A small robot car that roams classroom floors needs a tyre that grips lino, wood and the edge of a play mat. Running diameter is 66 mm.

It sits on a rigid rim, measured from the wheel's mid-plane. The rim's seats are 54 mm across and run from 10.4 to 13 mm on each side. Between them is a raised land, 0.6 to 0.8 mm high. Facing the tyre, a fixed flat plate lies 16.6 mm inboard of the mid-plane. Pupils fit the tyre by hand and it must not creep round the rim.

The drive gives up to 0.078 N m at the wheel. The radial load is normally about 1.4 N, and 14 N when somebody leans on the car. Two per car, 4,000 a year.

With only 1.4 N on it, a solid tyre would hardly flatten on the floor. So this one is hollow: a 2.6 mm wall of natural rubber, open toward the rim. The open side also lets the moulded tyre be stripped off its ring core.

Two beads grip the seats on each side of the land. Their bore is 52.8 mm, so on the seats they stay stretched by 1.2 / 52.8 = 2.3%. In fitting, one bead must first cross the land, 55.6 mm at its highest, which stretches it by 2.8 / 52.8 = 5.3%. In soft rubber hands can manage that. Their grip must take 0.078 / 0.027 = 2.9 N at the seats, which is to be tested.

The sides bulge 1 mm past the rim, to 14 mm from the mid-plane, and stay 2.6 mm clear of the plate. The tread is crowned by 0.4 mm. It has five ring grooves, 1 mm deep, and 22 slanted cross grooves on each half that run out over the shoulder and give edges to bite on a mat. They are 1.2 mm deep and leave 1.4 mm of wall.

CAD program (CadQuery, mm):

```python
"""Tyre."""

import math
import cadquery as cq

TYRE_D, WHEEL_W, RIM_D = 66, 26, 54
TYRE_WALL, TYRE_SHOULDER, TYRE_CROWN, TYRE_BULGE = 2.6, 3.2, 0.4, 1  # hollow tyre
BEAD_D = 52.8  # stretched onto the rim
GROOVE_W, GROOVE_DEEP, RING_GROOVES, CROSS_GROOVES, CROSS_W, CROSS_SLANT = 1.2, 1, (-8, -4, 0, 4, 8), 22, 1.5, 14


def tyre_section(inset):
    """The tyre's outline in a plane through its axis, or one that lies inset within it."""
    r, half = TYRE_D / 2 - inset, WHEEL_W / 2 - inset
    edge, bulge = r - TYRE_CROWN, half + TYRE_BULGE
    side = [(edge, bulge), (RIM_D / 2 + TYRE_BULGE, bulge), (RIM_D / 2, half), (BEAD_D / 2, half - 0.3)]
    points = side + [(x, -z) for x, z in side[::-1]]
    sketch = cq.Sketch()
    for start, end in zip(points, points[1:]):
        sketch = sketch.segment(start, end)
    sketch = sketch.arc((edge, -bulge), (r, 0), (edge, bulge)).assemble()
    return sketch.vertices(">X").fillet(TYRE_SHOULDER - inset).reset()


under = (
    cq.Workplane("XZ")
    .placeSketch(tyre_section(GROOVE_DEEP + 0.2))
    .revolve(40, (0, 0, 0), (0, 1, 0))
    .rotate((0, 0, 0), (0, 0, 1), -20)
)
lean, reach = math.tan(math.radians(CROSS_SLANT)) * WHEEL_W / 4, WHEEL_W / 2 + 2 * TYRE_BULGE
groove = (  # from beside the middle out over the shoulder
    cq.Workplane("YZ")
    .workplane(offset=TYRE_D / 2 - TYRE_SHOULDER + 0.6)
    .polyline([(-lean, 0.2), (CROSS_W - lean, 0.2), (CROSS_W + lean, reach), (lean, reach)])
    .close()
    .extrude(TYRE_SHOULDER)
    .cut(under)
)
opposite = groove.mirror("XY").rotate((0, 0, 0), (0, 0, 1), 180 / CROSS_GROOVES)
pair = cq.Compound.makeCompound(groove.solids().vals() + opposite.solids().vals())
grooves = cq.Workplane("XY").polarArray(0, 0, 360, CROSS_GROOVES).eachpoint(lambda loc: pair.moved(loc))

section = (
    tyre_section(0)
    .face(tyre_section(TYRE_WALL), mode="s")
    .push(
        [
            (TYRE_D / 2 - GROOVE_DEEP - TYRE_CROWN * (2 * z / WHEEL_W) ** 2 + TYRE_WALL / 2, z)
            for z in RING_GROOVES
        ]
    )
    .rect(TYRE_WALL, GROOVE_W, mode="s")
    .reset()
)
tyre = (
    cq.Workplane("XZ")
    .placeSketch(section)
    .revolve(360, (0, 0, 0), (0, 1, 0))
    .rotate((0, 0, 0), (0, 0, 1), 90 / CROSS_GROOVES)
    .cut(grooves)
)

result = tyre
```
